Between each two rollers of a crossed roller bearing goes a small piece that keeps them from rubbing and holds them square. The forty-two steel rollers, 5.5 mm in diameter and 5.3 mm long, have their centres on an 85 mm circle and their axes at right angles to the next by turns; they run in a tunnel 5.5 mm square that stands on its corner, filled with grease, at about 43 rpm of the output. All pieces go in through an 8 mm hole, the full set must keep 2 to 4 mm of play round the circle so that the last roller can enter, and 210,000 are needed a year.

At this number a moulding is the cheapest form, and PA6 slides well on greased steel. The body is a 5.2 mm disc, 2.8 mm long, which in the middle of the 5.5 mm tunnel would clear it by 0.15 mm a side. But it sits on the straight line between two roller centres, 42.5 × (1 − cos(180°/42)) = 0.12 mm inside their circle. The walls lean 45°, so this takes 0.12 × cos 45° = 0.08 mm from the gap at the two inner walls: 0.07 mm is left there, and about 0.2 mm at the two outer ones. It still runs clear.

Each end has a saddle, the two at right angles, to suit the crossed axes. The saddle's radius is 2.8 mm against the roller's 2.75. It is crowned by 0.2 mm, because neighbouring rollers on the circle stand about 3° askew to the spacer and would otherwise ride on its edges.

Roller centres are 85 × sin(180°/42) = 6.35 mm apart, which leaves 0.85 mm between rollers. The web is 0.73 mm, and the skew takes about 0.06, so the set keeps roughly 42 × 0.06 = 2.5 mm of play. Sorting by web thickness holds that. The gate is on the rim where it faces a corner of the tunnel, the place with most room for a stub.

The part in CadQuery (millimetres):

```python
"""Spacer. Lies along z between two crossed rollers, a crowned saddle toward each; x points at a corner of the raceway."""

import cadquery as cq

EDGE = 0.3
SPACER_D, SPACER_L, SPACER_WEB = 5.2, 2.8, 0.73  # sorted by their webs to leave the set 2.3 to 3.5 of slack, too little for one to turn over
SPACER_SEAT_R, SPACER_CROWN = 2.8, 0.2

reach, centre = SPACER_D / 2 + EDGE, SPACER_WEB / 2 + SPACER_SEAT_R
part = cq.Workplane("XY").cylinder(SPACER_L, SPACER_D / 2)
for side, along in ((1, (1, 1, 0)), (-1, (-1, 1, 0))):
    plane = cq.Plane(origin=(0, 0, side * centre), xDir=along, normal=(0, 0, 1))
    saddle = (
        cq.Workplane(plane)
        .moveTo(-reach, SPACER_SEAT_R + SPACER_CROWN)
        .threePointArc((0, SPACER_SEAT_R), (reach, SPACER_SEAT_R + SPACER_CROWN))
        .lineTo(reach, 0)
        .lineTo(-reach, 0)
        .close()
        .revolve(360, (0, 0, 0), (1, 0, 0))
    )
    part = part.cut(saddle)

result = part
```
